We need the cover for the large cheek of a robot wrist. It also holds the bearing on which the tool head tilts. Levels count outward from the housing's face.

- Housing: bore 170 mm behind the face, eight M5 threads on a 184 mm circle.
- Bearing: outer ring 120 mm, 16 wide, from −4 to 12. It goes in from outside, after the cover.
- Behind it turns a bevel wheel whose back is at −7.
- Outside comes a flat lid, 152 mm across, with six M5 screws on a 136 mm circle. It must press on the bearing's ring.

The bearing passes up to 500 Nm of tilting moment into the cover. The wrist is full of oil, and brass dust and coolant are outside; both joints must be tight. Light weight helps, as this sits at the end of the arm. 1,500 a year.

A turned disc of 6061-T6 saves weight and lets the bearing seat and the spigot share one axis.

The 120 mm seat ends in a 2 mm lip with a 112 mm bore, which stops the ring at −4. The outer face is at 11.8 mm, so the bearing stands 0.2 mm proud and the lid clamps it. The lip's back is at −6, 1 mm off the bevel wheel.

Both seals are O-rings. One lies in a groove round the 169.86 mm spigot. The other lies in a step round the bearing's outer end, under the lid, so it needs no groove of its own.

The tilting moment loads the worst of eight M5 screws with 4 × 500 / (8 × 0.184) = 1.4 kN, well below their preload. The rim is 197 mm across, just enough for their counterbores, in which the heads lie sunk. The lid's threads are blind, so oil cannot follow them.

The model, in build123d:

```python
"""Wrist cover."""

import math
from collections import namedtuple
from build123d import *

X, Y, Z = Vector(1, 0, 0), Vector(0, 1, 0), Vector(0, 0, 1)
Side = namedtuple("Side", "way u v n")
UP = Side(Z, X, Y, Z)
CENTRE = [(0, 0)]
Cut = namedtuple("Cut", "name kind side start end d at core pitch", defaults=(CENTRE, 0, 0))
COARSE = {3: 0.5, 4: 0.7, 5: 0.8, 6: 1, 8: 1.25, 10: 1.5, 12: 1.75, 16: 2, 20: 2.5}
DRILL_POINT = 0.3
TAP_RUN_OUT = 3  # pitches
LEAD_IN = 0.5
SLIP = 0.04
OVER = 0.1  # more play at the spigot, on top of SLIP
NIP = 0.2  # a clamped bearing ring stands so far out of its seat


def polar(radius, angle, about=(0, 0)):
    return about[0] + radius * math.cos(math.radians(angle)), about[1] + radius * math.sin(math.radians(angle))


def circle(d, count, first=0, about=(0, 0), step=None):
    return [polar(d / 2, first + k * (step or 360 / count), about) for k in range(count)]


def oblong(u0, u1, v0, v1, radius=0):
    return [(u0, v0, radius), (u1, v0, radius), (u1, v1, radius), (u0, v1, radius)]


def stepped(outside, inside=(), start=0):
    """Half section (r, z) of a turned piece from steps (d, to z) or cones (d, to d, to z); its edges get a lead-in."""
    sides = []
    for steps in (outside, inside or [(0, outside[-1][-1])]):
        z, line = start, []
        for step in steps:
            line += [p for p in ((step[0] / 2, z), (step[-2] / 2, step[-1])) if p not in line]
            z = step[-1]
        sides.append(line)
    ring = sides[0] + sides[1][::-1]
    grooves = [(side[0] / 2, z) for a, b, c in zip(outside, outside[1:], outside[2:]) if a[-2] > b[0] < c[0] and len(b) == 2 for side, z in ((a, a[-1]), (c, b[-1]))]
    out = []
    for a, b, c in zip([ring[-1], *ring], ring, [*ring[1:], ring[0]]):
        lengths = math.dist(a, b), math.dist(b, c)
        turn = ((b[0] - a[0]) * (c[1] - b[1]) - (b[1] - a[1]) * (c[0] - b[0])) / math.prod(lengths)
        out.append((*b, -LEAD_IN if turn > 0.99 and b[0] and b not in grooves and min(lengths) > 2.2 * LEAD_IN else 0))
    return out


def seat(side, level, at=(0, 0)):
    """The place on a side, with z pointing out of it."""
    return Location(Plane(side.u * at[0] + side.v * at[1] + side.n * level, side.u, side.way))


GROOVE_WIDTH, GROOVE_DEPTH = 3.2, 2
Key = namedtuple("Key", "d width height length depth")  # DIN 6885 A: its shaft, its sizes, its depth in the shaft
KEYS = {"Motor key": Key(22, 6, 6, 28, 3.5), "Pinion key": Key(12, 4, 4, 18, 2.5), "Counter key": Key(20, 6, 6, 28, 3.5), "Coupling key": Key(17, 5, 5, 20, 3),
        "Small key": Key(17, 5, 5, 16, 3), "Wrist key": Key(20, 6, 6, 32, 3.5), "Tube key": Key(25, 4, 4, 18, 1.8)}
GAUGE_HOLE = (5, 6)  # diameter, depth
TOOTH_PLAY = {1: 0.06, 2: 0.07, 2.5: 0.075}  # off each tooth, by module; the shop has no gear grinder


def tip(teeth):
    return teeth.module * (teeth.count + 2 + 2 * teeth.shift)


COVER_SEAT = 170
WRIST_COVER_BOLTS = circle(184, 8, 22.5)
WRIST_LID_BOLTS = circle(136, 6)
WRIST_COVER = stepped([(COVER_SEAT - SLIP - OVER, -4.4), (COVER_SEAT - 2 * GROOVE_DEPTH, -1.2), (COVER_SEAT - SLIP - OVER, 0), (197, 12 - NIP)], [(112, -4), (120, 12 - GROOVE_DEPTH), (120 + 2 * GROOVE_WIDTH, 12 - NIP)], -6)
WRIST_COVER_CUTS = [Cut("screw holes", "drill", UP, 12 - NIP, -1, 5.5, WRIST_COVER_BOLTS), Cut("counterbores", "face", UP, 12 - NIP, 6.5, 10, WRIST_COVER_BOLTS),
                    Cut("lid threads", "tap", UP, 12 - NIP, 2, 5, WRIST_LID_BOLTS)]


def path(outline):
    """An outline's corners worked out: (start, middle or None, end) each. A third value rounds a corner, a negative one chamfers it."""
    out = []
    for a, b, c in zip([outline[-1], *outline], outline, [*outline[1:], outline[0]]):
        corner, size = Vector(*b[:2]), b[2] if b[2:] else 0
        back, on = (Vector(*a[:2]) - corner).normalized(), (Vector(*c[:2]) - corner).normalized()
        half = math.acos(max(-1, min(1, back.dot(on)))) / 2
        leg = size / math.tan(half) if size > 0 else -size
        middle = corner + (back + on).normalized() * (size / math.sin(half) - size) if size > 0 else None
        out.append((corner + back * leg, middle, corner + on * leg))
    return out


def drawn(outline, origin, u, v):
    place, turns, edges = lambda p: origin + u * p.X + v * p.Y, path(outline), []
    for (start, middle, end), (following, _, _) in zip(turns, [*turns[1:], turns[0]]):
        if middle is not None:
            edges.append(Edge.make_three_point_arc(place(start), place(middle), place(end)))
        elif (end - start).length > 1e-6:
            edges.append(Edge.make_line(place(start), place(end)))
        if (following - end).length > 1e-6:
            edges.append(Edge.make_line(place(end), place(following)))
    return Face(Wire(edges))


def sketch(side, level, outline):
    return drawn(outline, side.n * level, side.u, side.v)


def turned(profile, side=UP, at=(0, 0), mode=Mode.ADD):
    """Revolves a half section (radius, level) about an axis that is square to the side."""
    origin = side.u * at[0] + side.v * at[1]
    revolve(drawn(profile, origin, side.u, side.n), Axis(origin, side.n), mode=mode)


def prism(side, start, end, outline, mode=Mode.ADD):
    extrude(sketch(side, start, outline), end - start, dir=side.n, mode=mode)


def pilot_hole(cut):
    """Diameter and depth of the drilled hole that a cut starts from."""
    depth, pitch = abs(cut.end - cut.start), cut.pitch or COARSE.get(cut.d)
    if cut.kind == "tap":
        return round(cut.d - pitch + 0.01, 1), depth + TAP_RUN_OUT * pitch
    if cut.kind == "ream":
        return cut.d - (0.2 if cut.d <= 13 else 0.5), depth + (1 if cut.d > GAUGE_HOLE[0] else 0)
    return cut.d, depth


def machined(cuts):
    for cut in cuts:
        r, depth = cut.d / 2, abs(cut.end - cut.start)
        if cut.kind in ("flat", "pocket", "slot"):
            (u0, v0), (u1, v1) = cut.at
            grow = r * (cut.kind == "slot")
            prism(cut.side, cut.start, cut.end, oblong(u0 - grow, u1 + grow, v0 - grow, v1 + grow, r), Mode.SUBTRACT)
            continue
        if cut.kind == "fitted slot":
            first, second = (seat(cut.side, cut.start, at).position for at in cut.at)
            with BuildSketch(Plane((first + second) / 2, second - first, cut.side.way), mode=Mode.PRIVATE) as slot:
                SlotCenterToCenter(math.dist(*cut.at), cut.d)
            extrude(slot.sketch, depth, dir=-cut.side.way, mode=Mode.SUBTRACT)
            continue
        if cut.kind == "slit":
            prism(cut.side, cut.start, cut.end, oblong(-r, r, *sorted(v for _, v in cut.at)), Mode.SUBTRACT)
            continue
        if cut.kind in ("sink", "centre"):
            profile = [(r, 0), (0, -r if cut.kind == "sink" else -depth)]
        elif cut.kind == "face":
            profile = [(r, 0), (r, -depth), (0, -depth)]
        elif cut.kind in ("seat", "bore", "pilot"):
            profile = [(r + LEAD_IN, 0), (r, -LEAD_IN), (r, -depth), (0, -depth)]
        else:
            d, deep = pilot_hole(cut)
            profile = dict.fromkeys([(r, 0), (r, -depth), (d / 2, -depth), (d / 2, -deep), (0, -deep - DRILL_POINT * d)])
        tool = revolve(drawn([(0, 0), *profile], Vector(), X, Z), Axis.Z, mode=Mode.PRIVATE)
        with Locations(*[seat(cut.side, cut.start, at) for at in cut.at]):
            add(tool, mode=Mode.SUBTRACT)


def flank(module, count, shift, play, radius):
    """Half the angle that an involute tooth of 20 degrees covers at a radius, in degrees."""
    pressure = math.radians(20)
    there = math.acos(min(module * count / 2 * math.cos(pressure) / radius, 1))
    return math.degrees((math.pi / 2 + 2 * shift * math.tan(pressure) - play / module) / count + math.tan(pressure) - pressure - math.tan(there) + there)


def hobbed(teeth):
    """Cuts the gaps of a spur gear into its blank; one tooth points along x."""
    module, count, start, end, shift = teeth
    top, root = tip(teeth) / 2 + 0.05 * module, tip(teeth) / 2 - 2.25 * module
    foot = max(module * count / 2 * math.cos(math.radians(20)), root)
    radii, edges = [foot + (top - foot) * share for share in (0, 0.15, 0.4, 0.7, 1)], []
    point = lambda k, side, radius: Vector(*polar(radius, 360 * k / count + side * flank(module, count, shift, TOOTH_PLAY[module], radius)), start)
    for k in range(count):
        for side in (-1, 1):
            points = [point(k, side, radius) for radius in radii]
            edges.append(Edge.make_spline(points) if count < 20 else Edge.make_three_point_arc(*points[::2]))
            if root < foot:
                edges.append(Edge.make_line(point(k, side, root), points[0]))
        edges += [Edge.make_line(point(k, -1, top), point(k, 1, top)), Edge.make_line(point(k, 1, root), point(k + 1, -1, root))]
    extrude(Face(Wire.make_circle(top + 1, Plane.XY.offset(start)), [Wire(edges)]), end - start, dir=Z, mode=Mode.SUBTRACT)


def keyway(name, start, end):
    d, width, height, _, depth = KEYS[name]
    prism(UP, start, end, oblong(0, d / 2 - depth + height + 0.3, -width / 2, width / 2), Mode.SUBTRACT)


profile = WRIST_COVER
cuts = WRIST_COVER_CUTS
teeth = None
key = None

with BuildPart() as piece:
    turned(profile)
    machined(cuts)
    if key:
        keyway(key, min(p[1] for p in profile), max(p[1] for p in profile))
    if teeth:
        hobbed(teeth)

result = piece.part
```
